Air and dust pass from a robot vacuum's floating brush deck into its bin, and this seal closes the gap between them. The deck's mouth is 68 mm wide and 13 high with 3 mm corners; the bin's is equally wide, with its lower edge 1 mm and its upper edge 2 mm higher. Above its mouth the deck's face is flat for 1 mm, then rounds off with a 4 mm radius. The gap is 3.5 mm at rest. As the deck tilts, its mouth rises by up to 3.9 mm along the bin's face, and the gap above the mouth widens to 4.9. Only the deck's own weight brings it down again, with about 0.7 N at the seal, as the roller's motor sits over the hinge. So drag counts more than perfect tightness. Suction reaches 20 kPa, and 50,000 are needed a year.

Drag decides the material: soft open-cell foam, glued to the deck by its bare side and sliding on the bin with a thin polyethylene film. It leaks a little, which I accept. At rest it is squeezed from 5 to 3.5 mm. About 610 mm² of its face then bears on the bin; the rest lies over the opening. If a soft grade pushes back with 2 kPa, that gives 1.2 N. Bare foam can rub on ABS with a coefficient of 0.6 or more, which makes 0.7 N of drag, as much as the deck's weight brings to bear there, so the deck could hang. The sheet therefore has a polyethylene film of 0.05 mm laminated to its sliding face: at a coefficient of 0.25 the drag is 0.3 N, less than half of what the weight brings.

A thickness of 5 mm is the least that still touches above the mouth when the deck is fully up and the gap there is 4.9 mm. That leaves 0.1 mm, and only while the foam is new: sheet varies by some tenths, and foam that stands squeezed does not spring back whole. Once it is down to 4.4 mm, a slit of 0.5 mm opens there at full tilt, 38 mm² or about 4% of the mouth. I accept that leak too, as thicker foam would drag more.

The frame reaches 4 mm outside the deck's mouth and 1 mm into it. Above the mouth its outer 3 mm lie over the deck's rounding, and are pressed back on to it as the frame is glued. The outer width matters at full tilt: the lower band has then risen 3.9 mm, and about 1 mm of it still lies on the bin's face below the opening. A narrower band would open a slit.

It is a flat frame of 76 x 21 mm, cut from the laminated sheet on a steel-rule die.

The part in CadQuery (millimetres):

```python
"""Mouth seal, drawn lying flat: y is the height above the floor under the robot, z the thickness with the film.
The film is on the face at z = 0, which slides on the bin."""

import cadquery as cq

MOUTH_W, MOUTH_Z = 68, (25, 38)


def box(x0, x1, y0, y1, thick, r, inset=0):
    """A flat block by its sides, with corner radius r, less an inset all round."""
    w, h = abs(x1 - x0) - 2 * inset, abs(y1 - y0) - 2 * inset
    return (
        cq.Workplane("XY", origin=((x0 + x1) / 2, (y0 + y1) / 2, 0))
        .rect(w, h)
        .extrude(thick)
        .edges("|Z")
        .fillet(r - inset)
    )


def mouth(inset, thick):
    return box(-MOUTH_W / 2, MOUTH_W / 2, *MOUTH_Z, thick, 3, inset)


result = mouth(-4, 5).cut(mouth(1, 5))
```
